Design the floor, bow and stern skin of a tracked robot's watertight hull. One a machine, 120 a year.

Heights are from the ground. Lengths are from the hull's datum plane, bow negative.

- Two upright side plates, 6 thick and 420 over their outer faces, are welded in. The upper hull meets your rim at height 319, at -571 and 570.
- The track drive's axis crosses the sides at 490, height 185. Keep the weld seams at least 75 from it.
- A battery 280 wide stands on rails. Its lower front edge is at -482, height 142.
- A one-way drain valve with an M25 thread and a ring nut goes through the stern on the centreline, at height 300.
- Towing bosses, 50 across, are welded to the stern 180 either side of centre at height 220. Each may see 2.4 kN.

Keep 95 clear of the ground. The bow rides up steps, and the skin meets rubble and dirty water.

The floor scrapes over rubble and must stay watertight, so I make bow, floor and stern from one sheet of 4 mm stainless 304, laser cut and folded. That leaves no seam across the underside.

Five bends, all the same way and with a 5 mm inner radius, give the profile. The floor lies at 105 mm. From -400 the bow rises in two slopes, so a step's edge meets a ramp. The steeper slope passes the battery's lower edge with 7 mm to spare. The stern turns up through two 45 degree bends.

The sheet is the full 420 mm wide, and the side plates stand inside it. The seams at floor and stern therefore lie along its inner face, 76 mm from the drive axis.

The towing bosses' outer welds reach the edges of the side plates, which take most of the pull, so the sheet is not thickened there. A 25.5 mm hole takes the drain valve.

The model, in build123d:

```python
"""Belly plate."""

from math import atan2, cos, degrees, radians, sin, tan
from build123d import *

HULL_W = 420
RIM_Z = 319
FLOOR_Z = 105
SKIN = 4
SKIN_R = 5
NOSE_Y, STERN_Y = -571, 570  # the seams at stern and floor lie 76 from the track drive's axis
BELLY = [(NOSE_Y, RIM_Z), (NOSE_Y, 256), (-488, 131), (-400, FLOOR_Z), (STERN_Y - 40, FLOOR_Z), (STERN_Y, FLOOR_Z + 40), (STERN_Y, RIM_Z)]
SCUPPER_Z = 300
SCUPPER_THREAD = 25


def polar(origin, length, angle):
    return origin[0] + length * cos(radians(angle)), origin[1] + length * sin(radians(angle))


def bearing_to(a, b):
    return degrees(atan2(b[1] - a[1], b[0] - a[0]))


def outline(corners):
    """A face through corners (x, y) or (x, y, radius)."""
    marks = []
    for k, corner in enumerate(corners):
        here = Vector(corner[:2])
        back, ahead = ((Vector(corners[(k + step) % len(corners)][:2]) - here).normalized() for step in (-1, 1))
        if len(corner) < 3 or not corner[2]:
            marks.append([here])
            continue
        half = radians(back.get_angle(ahead)) / 2
        run, rise = corner[2] / tan(half), corner[2] / sin(half) - corner[2]
        marks.append([here + back * run, here + (back + ahead).normalized() * rise, here + ahead * run])
    edges = []
    for this, following in zip(marks, marks[1:] + marks[:1]):
        if len(this) == 3:
            edges.append(Edge.make_three_point_arc(*this))
        if (this[-1] - following[0]).length > 1e-6:
            edges.append(Edge.make_line(this[-1], following[0]))
    face = Face(Wire(edges))
    return face if face.normal_at().Z > 0 else -face


def beside(line, gap):
    """An open line of points, moved to its left by gap."""
    ways = [bearing_to(a, b) for a, b in zip(line, line[1:])]
    turns = [0, *((b - a + 180) % 360 - 180 for a, b in zip(ways, ways[1:])), 0]
    return [polar(point, gap / cos(radians(turn / 2)), way + turn / 2 + 90) for point, way, turn in zip(line, ways[:1] + ways, turns)]


def bent(line, radius):
    return [line[0], *((*point, radius) for point in line[1:-1]), line[-1]]


def sheet_section(inside, outside, radius, thickness):
    return outline(bent(inside, radius) + bent(outside, radius + thickness)[::-1])


def facing(origin, z_dir, x_dir=None):
    return Location(Plane(origin, x_dir, z_dir) if x_dir is not None else Plane(origin, z_dir=z_dir))


TUB = beside(BELLY, SKIN)
SCUPPER = facing((0, STERN_Y, SCUPPER_Z), (0, 1, 0), (1, 0, 0))

with BuildPart() as piece:
    extrude(Plane.YZ * sheet_section(TUB, BELLY, SKIN_R, SKIN), HULL_W / 2, both=True)
    with Locations(SCUPPER):
        Hole((SCUPPER_THREAD + 0.5) / 2, SKIN)

result = piece.part
```
